- Closes a switch box under an indoor bus duct and keeps out a 12 mm finger.
- Datum: top edge of the box walls, middle of the load end; x across, y along. The box is 245 x 404 mm outside.
- Three arc chutes, 30 mm wide, at x = 0 and ±76, y = 283 to 338, rise 11 mm above the walls. Their long top edges are rounded to 4 mm.
- Two hinge leaves, 24 mm wide and 1 mm thick, fit between cover and left wall at y = 61 and 343, up to 3 mm below the wall's edge.
- A 3 mm thick latch comes through at x = 115 to 118, y = 308 to 320. It swings 15° away from the load end to let go.
- A catch on two 3 mm rivets, at 113.5/194 and 113.5/206, holds the cover against a 100 N pull at its edge.
- Rating plate and badge, 2.5 mm holes: ±60/41, ±60/81, ±26/20, 0/7.
- 2,000 a year.

A flat cover would hit the arc chutes, which stand 11 mm above the walls. So this one has a dome, 202 x 280 mm and 26 mm deep. With the flat 0.5 mm above the walls, the dome's top clears the chutes by 15.5 mm. Its sloping sides come nearest to them, at about 4 mm.

Folding can't make a dome, so the cover is drawn from 1.2 mm DC01. The blank is cut by laser, which saves a blanking die. To draw without tearing, the dome's sides slope in by 18 mm and its ends by 48, with large radii throughout. Holes are pierced afterwards, because drawing would pull them out of place.

The rim is 14 mm deep and overlaps the walls by 13.5 mm. Its gap is 1.5 mm at the sides and 2.5 at the ends, so no finger gets in. At the left the 1 mm hinge leaf still has 0.5 mm to the wall.

The latch slot is 6.9 x 24 mm, long enough for the latch to swing free. How the thin sheet holds around the catch's rivets under 100 N is to be tested.

The part in CadQuery (millimetres):

```python
"""Cover."""

from math import atan2, tan
import cadquery as cq

WIDTH = 245
LENGTH = 404
SHEET = 1.5
WALL_IN = WIDTH / 2 - SHEET
PLATE = 3  # steel of the mechanism
RIVET3_HOLE = 3.2
COVER_T = 1.2
RIM = 14
COVER_GAP = (1.5, 2.5)  # to the side walls, to the end walls
DOME, DOME_Y, DOME_DEPTH = (202, 280), 250, 26
DOME_RUN = (18, 48)  # of the sloping sides, of the arched ends
CATCH_X = 113.5
CATCH_RIVET_YS = (194, 206)
PLATE_HOLES = [(x, y) for x in (-60, 60) for y in (41, 81)] + [(-26, 20), (26, 20), (0, 7)]
WALL_WASHER = 3
LATCH_X = WALL_IN - WALL_WASHER - PLATE
LATCH_Y = 305
LATCH_SLOT = (LATCH_X - 1.2, LATCH_X + PLATE + 2.7, LATCH_Y + 1, LATCH_Y + 25, 0.6)  # edges and corner radius; it swings in from the hinge's side


def both_legs(leg):
    return [(-x, z) for x, z in reversed(leg)] + leg


def cover_form(skin):
    """The room inside the cover, or with skin = COVER_T the cover filled in; z = 0 is the inside of its flat."""
    (dome_w, dome_l), (side_run, end_run) = DOME, DOME_RUN
    side, end = (size / 2 + skin * tan(atan2(DOME_DEPTH, run) / 2) for size, run in zip(DOME, DOME_RUN))
    arch_points = both_legs([(end + end_run / 4, skin - DOME_DEPTH / 4), (end - end_run, skin + DOME_DEPTH)])
    arch = cq.Sketch().polygon(arch_points + arch_points[:1]).vertices(">Y").fillet(110 + skin)
    sides = (
        cq.Workplane("XZ", origin=(0, DOME_Y + dome_l, 0))
        .polyline(both_legs([(side, skin), (side - side_run * 2, skin + DOME_DEPTH * 2)]))
        .close()
        .extrude(2 * dome_l)
    )
    dome = (
        cq.Workplane("YZ", origin=(-dome_w, DOME_Y, 0))
        .placeSketch(arch)
        .extrude(2 * dome_w)
        .intersect(sides)
        .edges()
        .filter(lambda e: abs(e.Center().x) > 1 and e.Center().z > 2)
        .fillet(6 + skin)
    )
    form = (
        cq.Workplane("XY", origin=(0, LENGTH / 2, -RIM))
        .rect(WIDTH + 2 * (COVER_GAP[0] + skin), LENGTH + 2 * (COVER_GAP[1] + skin))
        .extrude(RIM + skin)
        .edges("|Z")
        .fillet(5 + skin)
        .union(dome)
    )
    flat = form.faces("|Z").faces(">Z[1]").val()
    form = form.newObject(flat.outerWire().Edges()).fillet(3 + skin)
    flat = form.faces("|Z").faces(">Z[1]").val()
    return form.newObject(flat.innerWires()[0].Edges()).fillet(5 - skin)


x0, x1, y0, y1, r = LATCH_SLOT
latch_slot = (
    cq.Workplane("XY", origin=((x0 + x1) / 2, (y0 + y1) / 2, 0))
    .rect(x1 - x0, y1 - y0)
    .extrude(COVER_T)
    .edges("|Z")
    .fillet(r)
)
rivet_holes = (
    cq.Workplane("XY")
    .pushPoints([(CATCH_X, y) for y in CATCH_RIVET_YS])
    .circle(RIVET3_HOLE / 2)
    .extrude(COVER_T)
)
plate_holes = cq.Workplane("XY").pushPoints(PLATE_HOLES).circle(2.5 / 2).extrude(COVER_T)

cover = (
    cover_form(COVER_T)
    .cut(cover_form(0))
    .cut(latch_slot)
    .cut(rivet_holes)
    .cut(plate_holes)
)

result = cover
```
